We need the piece that carries the control cabinet on the robot's base. Measure from the middle of the base's bolt pattern. Two steel ribs stand upright with level top edges, at x = -95 to -80 and 80 to 95, running from y = -160 to 245. Six M12 bolts sit lower down between them, at x = ±45 and y = -100, 0 and 100; their heads must be reachable from above before the cabinet goes on.

The cabinet weighs 22 kg and covers x = -264 to -16, y = -98 to 359. It has fixing holes for M6 at x = -224 and -116, y = -69.5 and 230.5. Its cables drop through two 40 mm holes at x = -51, y = 54.5 and 106.5. Somebody will lean on its outer wall with 800 N. Dry workshop, 200 a year.

The load hangs outside the ribs, so this is a cantilever plate. I laser-cut it from 6 mm S235 and weld it to both ribs. It measures 350 x 390, and the cabinet overhangs it by 15 at the outer side and 114 at the rear.

One window of 138 x 249 clears all six bolt heads and both cable holes. It also makes the weakest section: beside the near rib only strips of 32 and 109 are left. Leaning gives 800 N x 177 mm = 142 N m at that rib and the cabinet adds 11. Some 143 N m reach the window's edge, which on 141 x 6²/6 = 846 mm³ is about 170 MPa, against a yield of 235. Weight on a corner of the cabinet loads the strip nearest to it harder; that is to be tested.

The four M6 holes are tapped through the plate, so nobody has to hold a nut underneath. Six millimetres gives them six turns of thread.

CAD program (CadQuery, mm):

```python
"""Shelf."""

import cadquery as cq


def grid(first, second):
    return [(a, b) for a in first for b in second]


SHELF_X, SHELF_Y, SHELF_T = (-250, 100), (-145, 245), 6
SHELF_WAY = ((-76, 62), (-113, 136))  # for the cables and to the base bolts
CABINET_X = -16
CABINET_Y = 130.5
CABINET_BOLTS = grid((-208, -100), (-200, 100))


def rounded_plate(x, y, thickness, radius):
    return (
        cq.Workplane("XY", origin=(sum(x) / 2, sum(y) / 2, 0))
        .rect(x[1] - x[0], y[1] - y[0])
        .extrude(thickness)
        .edges("|Z")
        .fillet(radius)
    )


def tap(points, m, depth):
    """A thread at its major diameter."""
    return cq.Workplane("XY").pushPoints(points).circle(m / 2).extrude(depth)


shelf = rounded_plate(SHELF_X, SHELF_Y, SHELF_T, 5)
shelf = shelf.cut(rounded_plate(*SHELF_WAY, SHELF_T, 10))
shelf = shelf.cut(
    tap(CABINET_BOLTS, 6, SHELF_T).translate((CABINET_X, CABINET_Y, 0))
)

result = shelf
```
